A gantry's head has an upright 6 mm plate screwed to the front edge of a level 8 mm plate. The upright one carries the pen axis and must not nod. Two stiffeners in the corner behind it, side by side, are to hold it; please design them. We use 400 a year.

Datum is the corner, where the level plate's top meets the upright plate's back. The upright plate ends 33 mm above it and has holes for M3 screws at 6 and 26 mm up, in line with each stiffener's middle. The level plate has an M3 thread 15 mm behind the corner. The edge screws between the plates lie 4 mm below the datum.

Worst load: 150 N along the pen axis, 67 mm in front of the corner, from people leaning on the head.

The load turns the joint with 150 x 0.067 = 10 N·m. Between the edge screws and the upper M3 screws the lever is 30 mm, so the pair takes 335 N and each stiffener about 170 N. That is light work for M3 screws.

A plain 6061 block is enough, milled from plate: 8 wide, 20 deep and 33 high, flush with the upright plate's top. A triangular web would save a few grams but cost another cut.

One long screw goes down through the full height into the level plate, so it clamps the block along its whole length. Its head is sunk 3.3 mm in a 6 mm counterbore, with 1 mm of metal on each side and 2 mm behind.

The two M3 threads in the front face are 7.5 mm deep. Their drill ends at 9 mm, more than 4 mm short of the long screw's hole.

CAD program (FreeCAD, mm):

```python
"""Gusset."""

import FreeCAD as App
import Part
from FreeCAD import Vector

UP = Vector(0, 0, 1)
NY = Vector(0, -1, 0)

PITCH = {2: 0.4, 2.5: 0.45, 3: 0.5, 4: 0.7, 5: 0.8}
CLEAR = {2.5: 2.9, 3: 3.4, 4: 4.5, 5: 5.5}
SINK = {2.5: 5, 3: 6, 4: 7.5, 5: 9}
M3_SUNK = 3.3
GUSSET = dict(t=8, depth=20, height=33, screw=15, face_screws=(6, 26))


def drilled(shape, points, way, d, depth):
    """Holes in the face that looks along way."""
    for p in points:
        shape = shape.cut(Part.makeCylinder(d / 2, depth, p, way * -1))
    return shape


def tapped(shape, points, way, size, depth):
    """Blind threads, drilled three pitches deeper."""
    shape = drilled(shape, points, way, size, depth)
    return drilled(shape, points, way, size - PITCH[size], depth + 3 * PITCH[size])


def counterbored(shape, points, way, size, sunk, through):
    shape = drilled(shape, points, way, CLEAR[size], through)
    return drilled(shape, points, way, SINK[size], sunk)


g = GUSSET
gusset = Part.makeBox(g["t"], g["depth"], g["height"], Vector(-g["t"] / 2, 0, 0))
gusset = counterbored(gusset, [Vector(0, g["screw"], g["height"])], UP, 3, M3_SUNK, g["height"])
gusset = tapped(gusset, [Vector(0, 0, z) for z in g["face_screws"]], NY, 3, 7.5)

result = gusset
Part.show(result)
```
